Middle segment of a robot thumb, 200 a year, dry indoor use. Datum: its rear joint axis; x to the tip, z to the back, y across.

At the rear it straddles a tongue 14 mm wide with a 3.2 mm nose radius, on a 3 mm dowel 18 long, and bends 0 to 50°. A link 3 mm thick, centred on y = -3, pulls up to 420 N on a 2.5 mm pin at (3.3, -5.8).

At x = 37.3 it straddles the thumb tip's tongue, 10 mm wide, on a 3 mm dowel 16 long. The tip bends from -8 to 53°. A second 3 mm link, at y = 0, runs from a pin at (5.3, 5.8) on the rear neighbour through this segment to a pin at (41.9, -5.7) on the tip, with the thumb straight. Round each of these pins the neighbour's tongue forms a lug of 2.4 mm radius, at its full width. A spring leg presses up at z = 4.4, 6.5 mm behind the front axis.

A rubber pad, set 0.9 mm into the belly, spans x = 8 to 31 at its upper edge and 13 to 27 at the bottom. Both dowels turn in the neighbours' bushes, so they must sit fast here. The bushes stand 0.15 mm proud of each side of their tongue.

Two forks back to back, with a link running through both, make this a hollow piece. I mill it from 6061.

The rear fork is 14.4 mm wide with cheeks of about 2.5; the front one is 10.4 with cheeks of about 3.6. Both leave 0.2 a side to the tongue, and 0.05 to its bushes. The dowel holes are 2.98 mm, so the 3 mm dowels press in.

Between the forks a tunnel 10.4 wide runs from z = -7.6 to 4.4. Its roof is the spring's seat. It is milled from the front end, so its corners have a radius of 2.6, which a long cutter can follow. A 3.3 mm slot in the rear of the back lets the second link in.

The first link has its own 3.3 mm slot beside the middle, and its pin's hole is blind on the far side. The body tapers from 19.6 to 17.4 wide with a crowned back. The belly is sunk 0.9 for the pad, which still leaves about 1 mm under the tunnel.

The model, in CadQuery:

```python
"""Thumb middle."""

import math
import cadquery as cq

PIVOT_D = 3
PIN_D = 2.5
PRESS = 0.02
PIN_HOLE, PIVOT_HOLE = PIN_D - PRESS, PIVOT_D - PRESS
CUTTER_R = 1.5
BUSH_PROUD = 0.15  # the bushes take a joint's side thrust, so that no aluminium rubs
TONGUE_W, TONGUE_R, LUG_R = 10, 3.2, 2.4
FORK_PLAY = BUSH_PROUD + 0.05
FORK_W = TONGUE_W + 2 * FORK_PLAY
LINK_SLOT = 3.3
CROWN_R = 20
CHEEK_R = 3
PAD_DEEP = 0.9
THUMB_MIDDLE_LONG = 37.3
THUMB_MIDDLE_PIN = (3.3, -5.8)
THUMB_LINK_Y = -3
THUMB_TONGUE_W = 14
THUMB_MIDDLE_SECTIONS = [(-4, 19.6, 6.8, -10.6), (41, 17.4, 6, -8.8)]  # x, width, back, belly
THUMB_MIDDLE_PAD_EDGE = [(13.3, -13), (12, -7), (6.6, -1.6), (32.6, -0.8), (27.5, -7), (26.3, -13)]


def heading(angle):
    return complex(math.cos(angle), math.sin(angle))


def lobes(circles):
    """A side outline that runs counter-clockwise round circles (u, v, r); r < 0 is a hollow, 0 a corner."""
    tangents = []
    for (u, v, r), (u2, v2, r2) in zip(circles, circles[1:] + circles[:1]):
        step = complex(u2 - u, v2 - v)
        out = step / abs(step) * heading(-math.acos((r - r2) / abs(step)))
        tangents.append((complex(u, v) + r * out, complex(u2, v2) + r2 * out))
    start = tangents[-1][1]
    wire = cq.Workplane("XZ").moveTo(start.real, start.imag)
    for (u, v, r), (_, arrive), (leave, onward) in zip(circles, tangents[-1:] + tangents, tangents):
        if r:
            centre, way = complex(u, v), math.copysign(1, r)
            ratio = (leave - centre) / (arrive - centre)
            turn = (way * math.atan2(ratio.imag, ratio.real)) % math.tau
            middle = centre + (arrive - centre) * heading(way * turn / 2)
            wire = wire.threePointArc((middle.real, middle.imag), (leave.real, leave.imag))
        wire = wire.lineTo(onward.real, onward.imag)
    return wire.close()


def block(x0, x1, y0, y1, z0, z1):
    return cq.Workplane("XY", origin=(x0, y0, z0)).box(x1 - x0, y1 - y0, z1 - z0, centered=False)


def pocket(x0, x1, y0, y1, z0, z1):
    """What a cutter takes out along z."""
    return block(x0, x1, y0, y1, z0, z1).edges("|Z").fillet(CUTTER_R)


def limb_section(x, width, back, belly, shoulder, corner):
    """Across a finger: flat sides, a crowned back and a rounded belly."""
    half, centre = width / 2, back - CROWN_R
    lean = math.asin((half - shoulder) / (CROWN_R - shoulder))
    side = centre + (CROWN_R - shoulder) * math.cos(lean)
    steep = math.pi / 4 + lean / 2
    right = [
        (half - corner, belly),
        (half - corner + corner / 2**0.5, belly + corner - corner / 2**0.5),
        (half, belly + corner),
        (half, side),
        (half - shoulder + shoulder * math.sin(steep), side + shoulder * math.cos(steep)),
        (CROWN_R * math.sin(lean), centre + CROWN_R * math.cos(lean)),
    ]
    left = [(-y, z) for y, z in right]
    return (
        cq.Workplane("YZ", origin=(x, 0, 0))
        .moveTo(*right[0])
        .threePointArc(right[1], right[2])
        .lineTo(*right[3])
        .threePointArc(right[4], right[5])
        .threePointArc((0, back), left[5])
        .threePointArc(left[4], left[3])
        .lineTo(*left[2])
        .threePointArc(left[1], left[0])
        .close()
        .val()
    )


def thumb_middle_body(inset=0):
    sections = [
        limb_section(x, width - 2 * inset, back - inset, belly + inset, 3, 5.5 - inset)
        for x, width, back, belly in THUMB_MIDDLE_SECTIONS
    ]
    return cq.Workplane(obj=cq.Solid.makeLoft(sections, True))


joint, fork, pin = THUMB_MIDDLE_LONG, THUMB_TONGUE_W / 2 + FORK_PLAY, THUMB_MIDDLE_PIN

recess = (
    cq.Workplane("XZ")
    .polyline([*THUMB_MIDDLE_PAD_EDGE, (26.3, -40), (13.3, -40)])
    .close()
    .extrude(60, both=True)
)
recess = recess.edges("|Y").filter(lambda e: e.Center().z > -2).fillet(1)
recess = recess.edges("|Y").filter(lambda e: abs(e.Center().z + 7) < 0.01).fillet(4)
recess = recess.cut(thumb_middle_body(PAD_DEEP))

side = lobes([(0, 0, CHEEK_R), (1.9, -7.6, 0), (9, -9.4, 0), (10.4, -12, 0), (28, -12, 0), (35.6, -7.6, -3.6),
              (joint, 0, 3.3), (joint + 1, 8, 0), (9.6, 8, 0), (6.4, 4.6, -1.8)]).extrude(60, both=True)

middle = (
    thumb_middle_body()
    .intersect(side)
    .cut(recess)
    .cut(pocket(-8, 10.4, -fork, fork, -TONGUE_R - 0.3, 12))
    .cut(pocket(-8, pin[0] - LUG_R, -fork, fork, -14, 0))
    .cut(pocket(-8, 8.6, -6, 6, -14, pin[1] - LUG_R))
    .cut(pocket(-8, 8.6, THUMB_LINK_Y - LINK_SLOT / 2, THUMB_LINK_Y + LINK_SLOT / 2, -14, 0))
    .cut(pocket(7, 18, -LINK_SLOT / 2, LINK_SLOT / 2, -1.2, 12))
    .cut(block(12.5, 45, -FORK_W / 2, FORK_W / 2, -7.6, 4.4).edges("|X").fillet(2.6))  # round corners
    .cut(pocket(joint - 7.8, 45, -FORK_W / 2, FORK_W / 2, -14, TONGUE_R + 0.3))
    .cut(cq.Workplane("XZ").pushPoints([(0, 0), (joint, 0)]).circle(PIVOT_HOLE / 2).extrude(60, both=True))
    .cut(cq.Workplane("XZ", origin=(0, -7.6, 0)).pushPoints([pin]).circle(PIN_HOLE / 2).extrude(-27.6))
)

result = middle
```
